A prosthetic thumb ends in this moving part, which carries a soft pad 2.2 mm thick over its front and end and presses objects against the fingers. Taking its hinge as the origin, with y toward the pad and z toward the end, it swings 40° on a 3 mm pin round a fixed head 10.6 mm wide with a boss of 3.1 mm radius. One 2 mm pin at y 9.8, z 1.7 joins it to three links: a 1.5 mm drive link in the middle that pulls with up to 690 N, and a 1.2 mm link on each side, from x 5.8 to 7.0, that pushes the other way with up to 290 N. A push of 50 N reaches the pad 21 mm from the hinge, in rain and sweat; 1,000 are needed a year.

The outside has to look like a thumb and the inside has to clear a hinge and three links. Lost-wax casting in A356 gives both, and only the pin holes are reamed. T6 treatment gives the strength.

The root is hollowed 10.8 mm wide, with a radius of 3.5 mm round the hinge, so the fixed head clears it as the tip swings. Each cheek is 1.3 mm thick at the hinge pin, whose heads sit in 5.2 mm recesses.

The link pin takes the greatest force. A 1.7 mm slot admits the drive link and leaves 4.75 mm of metal on each side. There half the pull, 345 N, and an outer link's push, 290 N, tilt the pin with 345 × 2.85 + 290 × 3.175 = 1,904 N mm. Were each half of the pin stiff and on its own, the edges of its hole would bear 6 × 1,904 / (2 × 4.75²) + 55 / (2 × 4.75) = 259 MPa. A356-T6 yields in bearing at about 280 MPa, so the side at x −5.6 holds with little to spare; the pin runs through in one piece, which eases it. At x 5.6 a countersink takes 0.31 mm of the hole. Over the 4.44 mm left, the tilt is 345 × 2.695 + 290 × 3.33 = 1,895 N mm, and the edges would bear 6 × 1,895 / (2 × 4.44²) + 55 / (2 × 4.44) = 295 MPa, which is too much. That countersink must go: the pin's own chamfer leads it in, and both sides then bear 259 MPa. Flats at x ±5.6 give the outer links 0.2 mm of room.

Toward the end, the metal shrinks to a core. The pad is moulded round it and holds by its bond, so the metal is primed first: behind the pad's edges the core draws in by only about 0.2 mm a side, too little to grip soft silicone. The bare metal back stays visible.

CAD program (CadQuery, mm):

```python
"""Thumb tip."""

import math
import cadquery as cq


def polar(r, angle):
    return r * math.cos(math.radians(angle)), r * math.sin(math.radians(angle))


PIVOT_D = 3
LINK_PIN_D = 2
PRESS = 0.02
LEAD_IN = 0.3
CHEEK_X = 5.4
CRANK_R = 10
SLOT_X = 0.85
PIN_HEAD_D = 4.4
PAD_T = 2.2
THUMB_CRANK = polar(CRANK_R, 10)
THUMB_TIP_ROWS = [(-6, 7.6, -5.4, 12.6, 3.4, 3.4), (3, 7.6, -4.8, 13, 3.2, 3.2), (10, 7.2, -3, 13, 2.7, 2.7), (16, 6.7, -1.2, 12.2, 2.4, 2.4), (21, 6, 0.2, 10.8, 2.2, 2.2)]
THUMB_TIP_L, THUMB_HEEL_R, THUMB_PAD_Z, THUMB_PIN_X = 27, 5, 8, 6.7
THUMB_SPINE_X = 5.6


def belt(x0, x1, *wheels):
    """A plate from x0 to x1, its outline drawn anticlockwise round circles (y, z, r); r = 0 is a corner."""
    wheels = [(*w, 0)[:3] for w in wheels]
    pairs = list(zip(wheels, wheels[1:] + wheels[:1]))
    ways = [math.degrees(math.atan2(b[1] - a[1], b[0] - a[0]) - math.acos((a[2] - b[2]) / math.dist(a[:2], b[:2]))) for a, b in pairs]

    def on(w, way):
        u, v = polar(w[2], way)
        return w[0] + u, w[1] + v

    outline = cq.Workplane("YZ", origin=(x0, 0, 0)).moveTo(*on(wheels[0], ways[-1]))
    for k, (a, b) in enumerate(pairs):
        turn = (ways[k] - ways[k - 1]) % 360
        if a[2] and 1e-6 < turn < 360 - 1e-6:
            outline = outline.threePointArc(on(a, ways[k - 1] + turn / 2), on(a, ways[k]))
        outline = outline.lineTo(*on(b, ways[k]))
    return outline.close().extrude(x1 - x0)


def both(span):
    return [span, (-span[1], -span[0])]


def even(rows, count):
    """Rows at even steps, on curves that pass through the given ones and never overshoot them."""
    steps = [math.hypot(b[0] - a[0], max(abs(v - u) for u, v in zip(a[1:5], b[1:5]))) for a, b in zip(rows, rows[1:])]
    rates = [[(v - u) / h for u, v in zip(a, b)] for a, b, h in zip(rows, rows[1:], steps)]
    slopes = [rates[0], *([2 * p * q / (p + q) if p * q > 0 else 0 for p, q in zip(a, b)] for a, b in zip(rates, rates[1:])), rates[-1]]
    out = []
    for i in range(count):
        s, k = i * sum(steps) / (count - 1), 0
        while k < len(steps) - 1 and s > steps[k]:
            s, k = s - steps[k], k + 1
        t, h = s / steps[k], steps[k]
        out.append([(1 + 2 * t) * (1 - t) ** 2 * a + t * (1 - t) ** 2 * h * p + t * t * (3 - 2 * t) * b + t * t * (t - 1) * h * q
                    for a, b, p, q in zip(rows[k], rows[k + 1], slopes[k], slopes[k + 1])])
    return out


def section(z, x0, x1, y0, y1, back=2, front=2, count=24, seam=90):
    """A closed outline at height z. back, front: 2 is an ellipse, 4 nearly square."""
    points = []
    for k in range(count):
        c, s = polar(1, seam + 360 * (k + 0.5) / count)
        n = front if s > 0 else back
        r = (abs(c) ** n + abs(s) ** n) ** (-1 / n)
        points.append(cq.Vector((x0 + x1) / 2 + (x1 - x0) / 2 * r * c, (y0 + y1) / 2 + (y1 - y0) / 2 * r * s, z))
    return cq.Wire.assembleEdges([cq.Edge.makeSpline(points, periodic=True, parameters=list(range(count + 1)))])


def limb(rows, count, tip, lean=0):
    """A smooth solid through rows (z, half width, y0, y1, back, front), closed by a dome that reaches z = tip."""
    rows = [(z, -w, w, *rest) for z, w, *rest in rows]
    z, _, w, y0, y1, back, front = rows[-1]
    for f in (0.94, 0.82, 0.65, 0.45, 0.25, 0.1):
        rise = (tip - z) * math.sqrt((1 - f * f) / 0.99)
        y, half = (y0 + y1) / 2 + lean * rise, f * (y1 - y0) / 2
        rows.append((z + rise, -w * f, w * f, y - half, y + half, 2 + (back - 2) * f, 2 + (front - 2) * f))
    return cq.Workplane(obj=cq.Solid.makeLoft([section(*row) for row in even(rows, count)]))


def thumb_skin():
    return limb(THUMB_TIP_ROWS, 20, THUMB_TIP_L, -0.1)


def thumb_core():
    rows = [(z, w - 1.8, y0 + 1.4, y1 - PAD_T, *n) for z, w, y0, y1, *n in THUMB_TIP_ROWS[1:]]
    return limb([(THUMB_PAD_Z - 2, *rows[0][1:]), *rows[1:]], 16, THUMB_TIP_L - 2.2, -0.1)


def thumb_pad_room():
    return belt(-9, 9, (7, THUMB_PAD_Z + 3.6, 3.6), (15, THUMB_PAD_Z - 1), (15, 30), (4.2, 30))


def thumb_fork_room():
    """Takes the drive's head and its link."""
    head = belt(-CHEEK_X, CHEEK_X, (0, 0, 3.5), (-9, -3), (-9, -25), (6.4, -25), (6.4, 1))
    link = belt(-SLOT_X, SLOT_X, (*THUMB_CRANK, 2.7), (5, 0), (5, -25), (16, -25), (16, THUMB_CRANK[1] + 2.7))
    return head.union(link)


def thumb_heel():
    return belt(-9, 9, (0, 0, THUMB_HEEL_R), (*THUMB_CRANK, 3), (15, 6), (15, 30), (-7, 30), (-7, 4))


def thumb_tip_blank():
    tip = (
        thumb_skin()
        .intersect(thumb_heel())
        .cut(thumb_pad_room())
        .union(thumb_core())
        .cut(thumb_fork_room())
    )
    for x0, x1 in both((THUMB_SPINE_X, 9)):
        tip = tip.cut(belt(x0, x1, (*THUMB_CRANK, 3.1), (5, -9), (16, -9), (16, THUMB_CRANK[1] + 3.1)))
    for x0, x1 in both((THUMB_PIN_X, 9)):
        tip = tip.cut(cq.Workplane("YZ", origin=(x0, 0, 0)).circle((PIN_HEAD_D + 0.8) / 2).extrude(x1 - x0))
    return tip


def reamed(part, x, at, d):
    """A reamed hole through the part from the face at x, with a countersunk lead-in."""
    return (
        part.copyWorkplane(cq.Workplane("YZ", origin=(x, 0, 0)))
        .pushPoints([at])
        .cskHole(d, round(d + 2 * LEAD_IN, 1), 90)
    )


tip = thumb_tip_blank()
tip = reamed(tip, THUMB_PIN_X, (0, 0), PIVOT_D)
tip = reamed(tip, THUMB_SPINE_X, THUMB_CRANK, LINK_PIN_D - PRESS)

result = tip
```
